This plate clamps the four arms of a quadcopter from above and carries its electronics. Positions are in mm from the midline and, toward the tail, from the midpoint between front and rear motors. M4 bolts come up through the 24 mm wide arms at (±14.9, −130), (±50.3, −136.3), (±23.2, −37.6) and (±46.4, −12.7), and need threads here. M3 screws from below hold a board stack on a 30.5 mm square centred at (0, −81), standoffs at (±14, −149) and a camera cage at (±20, −175). Each motor lifts with up to 51 N, 220 mm outside the outer bolt of a front arm and 256 mm outside that of a rear arm. The speed controller's heat enters through the upper face round the stack. Weight is critical; 400 are needed a year.

The plate has to join the arms stiffly and spread heat, so I mill it from 4 mm 6061-T6 sheet. A rear arm's 51 N at 256 mm becomes a couple of 384 N over its 34 mm bolt spacing. Fingers as wide as the arms therefore reach 11 to 14 mm past the outer bolts. The bolt holes are 5.4 mm, for clinch nuts, so nobody has to hold a nut under the boards.

Between front and rear arms the plate narrows to a 52 mm waist, which takes the twist; its corners have 25 mm radii. Pockets from below leave a 1.2 mm skin, and the upper face stays flat for the heat sink apart from two windows. Two of the stack screws' heads overlap the rear arms, so the M3 holes are countersunk from below and the heads lie flush.

CAD program (build123d, mm):

```python
"""Middle plate."""

from math import cos, radians, sin
from build123d import *

FRONT_MOTOR, REAR_MOTOR = (267, -174.5), (221, 174.5)
FRONT_SWEEP, REAR_SWEEP = -10, 47
PLATE_T = 4
M3_CLEAR = 3.2
M3_SINK_D = 6.8
CORNER_R = 2
ARM_W = 24
FRONT_BOLTS, REAR_BOLTS = (-256, -220), (-290, -256)
FRONT_FINGER, REAR_FINGER = -206, -245
SKIN = 1.2
POCKET_R = 2.5
CLAMP_POCKET_W, BOLT_LAND = 15, 6
PRESS_NUT_HOLE = 5.4
STACK_Y, STACK_PITCH = -81, 30.5  # board stack: 30.5 mm square, M3
SHORT_POST = (14, -149)
MID_NOSE, MID_WAIST, MID_TAIL = [(14, -187), (18, -190), (25, -183), (25, -168), (23, -160)], 26, [(12, -19)]
WAIST_Y, FRONT_FINGER_ROOTS, REAR_FINGER_ROOTS, FINGER_TIP = (-104, -64), (-240, -234), (-283, -272), 5
WAIST_R = 25
MID_WINDOWS = [[(14, -184), (14, -157), (8.5, -153), (8.5, -141)], [(7, -43), (15, -31), (15, -23.5)]]
MID_POCKETS = [[(24, -119), (21, -102), (10, -102), (10, -90.5), (21, -90.5), (21, -71.5), (10, -71.5), (10, -60), (20, -60), (21, -48)]]
CHEEK_X = 17
CHEEK_T = 6
CHEEK_FOOT_SCREW = -175
SIDES = (1, -1)


def both_sides(points):
    return [(side * x, y) for x, y in points for side in SIDES]


def symmetric(half):
    """The closed outline of which half is the side with X above 0."""
    return half + [(-x, y) for x, y in reversed(half) if x]


def on_arm(motor, sweep, along, across=0):
    """A point of a left arm, in the aircraft's X and Y."""
    a = radians(sweep)
    return motor[0] + along * cos(a) - across * sin(a), motor[1] + along * sin(a) + across * cos(a)


def on_front_arm(along, across=0):
    return on_arm(FRONT_MOTOR, FRONT_SWEEP, along, across)


def on_rear_arm(along, across=0):
    return on_arm(REAR_MOTOR, REAR_SWEEP, along, across)


def square(pitch, y=0):
    return both_sides([(pitch / 2, y - pitch / 2), (pitch / 2, y + pitch / 2)])


def rounded(points, radius=CORNER_R):
    with BuildSketch(mode=Mode.PRIVATE) as outline:
        Polygon(*points, align=None)
        fillet(outline.vertices(), radius)
    return outline.sketch


ARM_BOLTS = both_sides([on_front_arm(s) for s in FRONT_BOLTS] + [on_rear_arm(s) for s in REAR_BOLTS])
STACK_HOLES = square(STACK_PITCH, STACK_Y)
CHEEK_MIDDLE = CHEEK_X + CHEEK_T / 2
MID_SUNK_HOLES = STACK_HOLES + both_sides([SHORT_POST, (CHEEK_MIDDLE, CHEEK_FOOT_SCREW)])


def between_bolts(bolts, width):
    near, far = bolts[0] + BOLT_LAND, bolts[1] - BOLT_LAND
    return [(near, -width / 2), (far, -width / 2), (far, width / 2), (near, width / 2)]


def hollows(outlines):
    with BuildSketch(mode=Mode.PRIVATE) as sketch:
        for points in outlines:
            add(rounded(points, POCKET_R))
    return sketch.sketch


def clamp_fingers(waist):
    """The edge of a plate from the front arm's finger to the rear arm's."""
    edge, tip = ARM_W / 2, FINGER_TIP
    finger = lambda end, roots: [(roots[0], -edge), (end - tip, -edge), (end, tip - edge), (end, edge - tip), (end - tip, edge), (roots[1], edge)]
    return ([on_front_arm(*p) for p in finger(FRONT_FINGER, FRONT_FINGER_ROOTS)] + [(waist, y) for y in WAIST_Y]
            + [on_rear_arm(*p) for p in finger(REAR_FINGER, REAR_FINGER_ROOTS)])


def plate_pockets(centred, lateral=()):
    """Those on the centre line, those on both sides, and one between the bolts of each arm."""
    fingers = [[on(*p) for p in between_bolts(bolts, CLAMP_POCKET_W)] for on, bolts in ((on_front_arm, FRONT_BOLTS), (on_rear_arm, REAR_BOLTS))]
    return hollows([*map(symmetric, centred), *([(side * x, y) for x, y in points] for points in [*fingers, *lateral] for side in SIDES)])


with BuildPart() as part:
    with BuildSketch():
        Polygon(*symmetric(MID_NOSE + clamp_fingers(MID_WAIST) + MID_TAIL), align=None)
        fillet(vertices().filter_by(lambda v: round(v.Y) not in WAIST_Y), POCKET_R)
        fillet(vertices().filter_by(lambda v: round(v.Y) in WAIST_Y), WAIST_R)  # the waist takes the twist between front and rear arms
        add(hollows(map(symmetric, MID_WINDOWS)), mode=Mode.SUBTRACT)
    extrude(amount=PLATE_T)
    with Locations(*ARM_BOLTS):
        Hole(PRESS_NUT_HOLE / 2)
    with Locations(Plane.XY.rotated((0, 180, 0))), Locations(*MID_SUNK_HOLES):
        CounterSinkHole(M3_CLEAR / 2, M3_SINK_D / 2, counter_sink_angle=90)
    extrude(plate_pockets(MID_POCKETS), amount=PLATE_T - SKIN, dir=(0, 0, 1), mode=Mode.SUBTRACT)

result = part.part
```
